A satellite antenna stands on two posts above a drone's tail, and this piece joins the two. The antenna is a 96 mm disc of 85 g with a flat base. It has two M3 threads, 7 mm deep, at (0, ±24) from its centre. The posts are upright 16 mm tubes at (±23, 0), and their tops end 10 mm below the antenna's base. The antenna's 4 mm lead goes down inside the post at -23.

It sees rain, the air stream and 2 g pull-ups. The antenna must come off from below. Build quantity is 100 a year.

At 100 a year and with hardly any load, this piece doesn't justify a mould, so I print it in PA12 and paint it against sun and rain.

It is a shallow bowl 20 mm high, 92 mm across at the top and 72 at the bottom, so the antenna overhangs it by 2 mm and sheds water past the joint. From below, two sockets of 16.4 mm take the posts 10 mm deep; the 0.4 mm of play is for adhesive. A 3 mm floor closes them above, apart from a 10 mm hole that lets the lead into its post.

The top is hollowed 72 mm wide and 7 mm deep to save material, with two 11 mm bosses left for the screws. Their heads go up 6.5 mm counterbores and bear on the last 5 mm. An M3 x 10 then reaches 5 mm into the antenna's 7 mm thread and can't bottom.

CAD program (CadQuery, mm):

```python
"""Antenna seat. Its underside is z = 0 and the antenna's base is z = 20; MAST_Z and DISC_Z are heights in the drone."""

import cadquery as cq

WIDE_BOND = 0.4
CLEAR = {3: 3.4, 4: 4.5, 5: 5.5, 6: 6.6}  # ISO 273 medium clearance holes
MAST_Z = 673
MAST_X = 23
MAST_D, MAST_L, MAST_FOOT = 16, 77, (74, 42, 5)
MAST_LEAD = 10
DISC_SCREWS = [(0, 24), (0, -24)]
DISC_D, DISC_Z = 96, (745, 765, 788)  # satellite antenna: underside of its seat, joint and top

height, socket = DISC_Z[1] - DISC_Z[0], MAST_Z + MAST_FOOT[2] + MAST_L - DISC_Z[0]
rim = DISC_D / 2 - 2

seat = (
    cq.Workplane("XZ")
    .polyline([(0, 0), (36, 0), (rim, height - 4), (rim, height), (36, height), (36, socket + 3), (0, socket + 3)])
    .close()
    .revolve(360, (0, 0), (0, 1))
)

# screw posts
seat = seat.union(cq.Workplane("XY").pushPoints(DISC_SCREWS).circle(11 / 2).extrude(height))

# mast sockets and the lead's hole
seat = seat.cut(
    cq.Workplane("XY").pushPoints([(MAST_X, 0), (-MAST_X, 0)]).circle((MAST_D + WIDE_BOND) / 2).extrude(socket)
)
seat = seat.cut(cq.Workplane("XY").center(-MAST_X, 0).circle(MAST_LEAD / 2).extrude(height))

# screw holes, counterbored from below
seat = seat.cut(cq.Workplane("XY").pushPoints(DISC_SCREWS).circle(CLEAR[3] / 2).extrude(height))
seat = seat.cut(cq.Workplane("XY").pushPoints(DISC_SCREWS).circle(6.5 / 2).extrude(height - 5))

result = seat
```
